This piece joins the two rear arm sockets of a spraying drone to each other and to the frame. Datum: midway between the arm pivots, at the sockets' mid-height; x toward the tail, y sideways, z up, mm.

The sockets are 52 high with flat tops and undersides. Each takes three upright M6 bolts, at (11.5, ±117.9), (18.0, ±132.5) and (-23.9, ±134.2). The last two of each continue into side members 20 wide, centred on y ±134 with tops at z -33; loose packers can make up the height. The first bolt's nut can't be reached from below.

A battery socket, 39 x 109, stands at (1, 0) from z 6 to 58.5. The cover above needs an M3 fixing at (10, ±92).

Peak thrust is 260 N up on each arm, 737 from its pivot: 192 N m. No play is allowed. 2,000 a year, in a damp housing.

The bending has to cross from one arm to the other, so I use a channel that grips both sockets between its flanges. The flanges' mid-planes are 55 mm apart, so 192 N m becomes a push and a pull of 3.5 kN in them, and the bolts are held at both ends.

It is laser-cut from 3 mm 5052 sheet, which bends without cracking at a 3 mm inside radius, and formed in a channel die. The bolt holes are reamed to 6.05 mm in a jig after bending, because loose holes would let the arms rock.

The flanges spread to y ±145 over the side members. Between the sockets they narrow to 15 mm and pass the battery socket with 1.5 mm to spare. Two larger holes in the lower flange take clinch nuts for the bolts that can't be reached. Two tapped M3 holes in the upper flange hold the cover.

CAD program (CadQuery, mm):

```python
"""Rear cross member."""

from math import cos, radians, sin, sqrt
import cadquery as cq

BOTH = (-1, 1)
CLINCH = {5: (6.4, 8.7, 2), 6: (8.7, 11, 4)}  # a clinch nut's shank, body and height
CROSS_T, CROSS_R, CROSS_REACH, FITTED_M6 = 3, 3, 31, 6.05
CROSS_WEB = (37, 134)  # its back from the fold pivots, and its half length
CROSS_FLANGE = 15  # between the sockets
DECK_SCREW = (225, 92)
ARM_Y, FOLD = 232, 114
PIVOT_X = 215
PIVOT_OFF = 22
SOCKET_H = 52
ROOT_BOLTS = [(-79.5, -26), (-63.5, -26), (-79, 13)]  # the last two stand over the side member


def root_bolt(x, y):
    """Where a bolt of the right arm's socket stands, with x from the fold pivot."""
    turn = radians(180 - FOLD)
    y -= PIVOT_OFF
    return x * cos(turn) - y * sin(turn), ARM_Y - PIVOT_OFF + x * sin(turn) + y * cos(turn)


def both_sides(points):
    return [(x, side * y) for x, y in points for side in BOTH]


def holes(points, d, start, depth):
    """Cylinders going down from a height."""
    return cq.Workplane("XY", origin=(0, 0, start)).pushPoints(both_sides(points)).circle(d / 2).extrude(-depth)


(back, half), inside = CROSS_WEB, SOCKET_H / 2
top = inside + CROSS_T
bend, edge = back - CROSS_T - CROSS_R, back - CROSS_FLANGE

# The web with its two bends
flat = inside - CROSS_R
outer, inner = (CROSS_R + CROSS_T) * sqrt(0.5), CROSS_R * sqrt(0.5)
web = (
    cq.Workplane("XZ")
    .moveTo(bend, -top)
    .threePointArc((bend + outer, -flat - outer), (back, -flat))
    .lineTo(back, flat)
    .threePointArc((bend + outer, flat + outer), (bend, top))
    .lineTo(bend, inside)
    .threePointArc((bend + inner, flat + inner), (back - CROSS_T, flat))
    .lineTo(back - CROSS_T, -flat)
    .threePointArc((bend + inner, -flat - inner), (bend, -inside))
    .close()
    .extrude(half, both=True)
)

# The flanges; x runs from the fold pivots away from the tank
points = [
    (bend, half), (bend - 1, half), (bend - 1, 145), (-CROSS_REACH, 145), (-CROSS_REACH, 127),
    (-20, 124), (4, 112), (4, 87), (16, 74), (edge, 56),
]
flange = points + [(x, -y) for x, y in points[::-1]]
upper = cq.Workplane("XY", origin=(0, 0, inside)).polyline(flange).close().extrude(CROSS_T)
lower = cq.Workplane("XY", origin=(0, 0, -top)).polyline(flange).close().extrude(CROSS_T)

# The first bolt of each socket has a clinch nut; the 3 mm holes are tapped
bolts = [root_bolt(x, y) for x, y in ROOT_BOLTS]
deck_screw = (DECK_SCREW[0] - PIVOT_X, DECK_SCREW[1])

result = (
    web.union(upper)
    .union(lower)
    .cut(holes(bolts, FITTED_M6, top, 7))
    .cut(holes(bolts[1:], FITTED_M6, 7 - top, 7))
    .cut(holes(bolts[:1], CLINCH[6][0], 7 - top, 7))
    .cut(holes([deck_screw], 3, top, 6))
)
```
